- Fixed hinge pin of a scissor lift; it also sets and keeps the distance between two rails.
- Rails: inner faces 120.4 mm apart, each with a blind seat of 16 mm diameter, 6 mm deep.
- Two arms swing on it in dry bushes of 16 mm bore. In the hardest case they are centred 54.8 mm to each side of the middle.
- Load: up to 7 kN from each arm, across the pin.
- Motion: 40° back and forth for every pallet, slowly.
- Dust, no regular oiling.
- 1,600 a year, eight in each truck.

Each arm sits close to its rail. From the arm's middle to the middle of the seat is 8.4 mm, so 7 kN bends the pin with 59 N m. On 16 mm diameter that is about 150 MPa, comfortable for hardened shafting. The hard surface is also what a dry bush needs to run on.

The pin is cut from bought hardened bar, faced and chamfered 1 mm, and ground to 15.96 mm so that the bushes turn freely on it. It needs no steps: at 132.4 mm long it bottoms in both 6 mm seats and so sets the rails at 120.4 mm.

Both ends are tapped M6, 15 mm deep. Screws through the rails pull them against the pin, and it becomes a cross tie as well as a hinge. The thread's hole lies on the axis, where it takes only about 2% of the bending strength.

The part in FreeCAD (millimetres):

```python
"""Pivot pin."""

import FreeCAD as App
import Part
from FreeCAD import Vector

ARM_T = 8
SIDE_GAP = 1.4
PIN_D = 16
PIN_PLAY = 0.04
PIN_SEAT = 6
TIE_X = 32
DRIVEN_X = TIE_X + ARM_T + SIDE_GAP
FOLLOWER_X = DRIVEN_X + ARM_T + SIDE_GAP
RAIL_X = FOLLOWER_X + ARM_T + SIDE_GAP
PITCH = {3: 0.5, 4: 0.7, 5: 0.8, 6: 1, 8: 1.25, 12: 1.75}
SIDES = (-1, 1)


def drilled(shape, spot, way, diameter, depth):
    return shape.cut(Part.makeCylinder(diameter / 2, depth, spot, way))


def tapped(shape, spot, way, size, depth):
    """Blind threads: the tap drill goes three pitches further."""
    shape = drilled(shape, spot, way, size, depth)
    return drilled(shape, spot, way, round(size - PITCH[size], 1), depth + 3 * PITCH[size])


def pin_blank(length):
    pin = Part.makeCylinder((PIN_D - PIN_PLAY) / 2, length, Vector(0, 0, -length / 2))
    return pin.makeChamfer(1, [e for e in pin.Edges if isinstance(e.Curve, Part.Circle)])


PIVOT_END = RAIL_X + PIN_SEAT


def make_pivot_pin():
    """The fixed pin of a scissor; it also ties the two rails together."""
    pin = pin_blank(2 * PIVOT_END)
    for s in SIDES:
        pin = tapped(pin, Vector(0, 0, s * PIVOT_END), Vector(0, 0, -s), 6, 15)
    return pin


result = make_pivot_pin()
Part.show(result)
```
